Under the 3 mm lid of a ceiling fan unit, one stiffener near each end carries a kneeling fitter, 1,110 N, across the 595 mm between the long walls. It also holds half of a 6 kg fan assembly. Positions are from the lid's centre, x lengthwise. The fan hangs on four M6 screws, at x ±320, y ±240. At one end only, with places given after half a turn about that centre, rivet tails come through the lid at x 297 and 369, y 72 and -260, and sockets needing 36 mm of room at x 333, y 55 and -185. The stiffener drops in with the lid, between seals 564 mm apart, and a tray edge below leaves 51 mm under the lid. We'd like one piece for both ends; 6,000 are needed a year.

A channel gives depth without closing off the screws, so I fold one from 3 mm 5052 aluminium: 104 mm wide, legs 30 mm deep overall, 558 mm long. That leaves 3 mm to the seal at each end and 21 mm above the tray.

Taken as carrying the fitter alone at mid-span, it sees 1,110 x 595 / 4 = 165 N·m. With a section modulus of about 1,460 mm³ that is 113 MPa, against a yield of at least 160 MPa.

The web holds every opening that either end needs: two 6.6 mm holes for the fan's screws, four 4.5 mm holes for studs in line with them, four 8 mm holes round the rivet tails and two of 36 mm for the sockets. Turned half round, the same piece fits the other end, where the last six stay empty.

CAD program (FreeCAD, mm):

```python
"""Lid stiffener.

The origin is the middle of the web's top face, 333 mm from the lid's centre. The piece is drawn
as it lies at the end with the sockets, half a turn from the places in the brief.
"""

import FreeCAD as App
import Part
from FreeCAD import Vector

THICK = 3  # the lid is walked on; every bend has an inside radius of one thickness
CLEAR = {3: 3.4, 4: 4.5, 5: 5.5, 6: 6.6}
POST_AT, CHANNEL_X, CHANNEL_RIVETS = (320, 240), 333, 72
CHANNEL_W, STIFFENER_L, STIFFENER_LEG = 104, 558, 30
BOX_RIVET_Y = (-72, 260)
SOCKETS = [(-333, -55), (-333, 185)]
SOCKET_ROOM = 36


def rivet_pairs(x, *rows):
    return [(x + side * CHANNEL_RIVETS / 2, y) for y in rows for side in (-1, 1)]


STIFFENER_HOLES = rivet_pairs(0, -POST_AT[1], POST_AT[1])


def rounded_block(width, length, height, top, radius):
    """Block along y, centred on the z axis, with its two long top edges rounded."""
    block = Part.makeBox(width, length, height, Vector(-width / 2, -length / 2, top - height))
    edges = [e for e in block.Edges
             if abs(e.CenterOfMass.z - top) < 1e-6 and abs(e.CenterOfMass.x) > 1]
    return block.makeFillet(radius, edges)


def channel(width, height, length, t):
    """Folded channel with its web on top and its legs down."""
    outside = rounded_block(width, length, height, 0, 2 * t)
    inside = rounded_block(width - 2 * t, length + 2, height, -t, t)
    return outside.cut(inside)


def pierce(piece, places, d):
    """Upright holes through the piece."""
    holes = [Part.makeCylinder(d / 2, 2 * STIFFENER_LEG, Vector(x, y, -STIFFENER_LEG))
             for x, y in places]
    return piece.cut(holes)


stiffener = channel(CHANNEL_W, STIFFENER_LEG, STIFFENER_L, THICK)
stiffener = pierce(stiffener, STIFFENER_HOLES, CLEAR[4])
stiffener = pierce(stiffener, rivet_pairs(0, *BOX_RIVET_Y), 8)  # clear the rivet tails that come through the lid
stiffener = pierce(stiffener, [(CHANNEL_X - POST_AT[0], side * POST_AT[1]) for side in (-1, 1)], CLEAR[6])
stiffener = pierce(stiffener, [(x + CHANNEL_X, y) for x, y in SOCKETS], SOCKET_ROOM)

result = stiffener
Part.show(result)
```
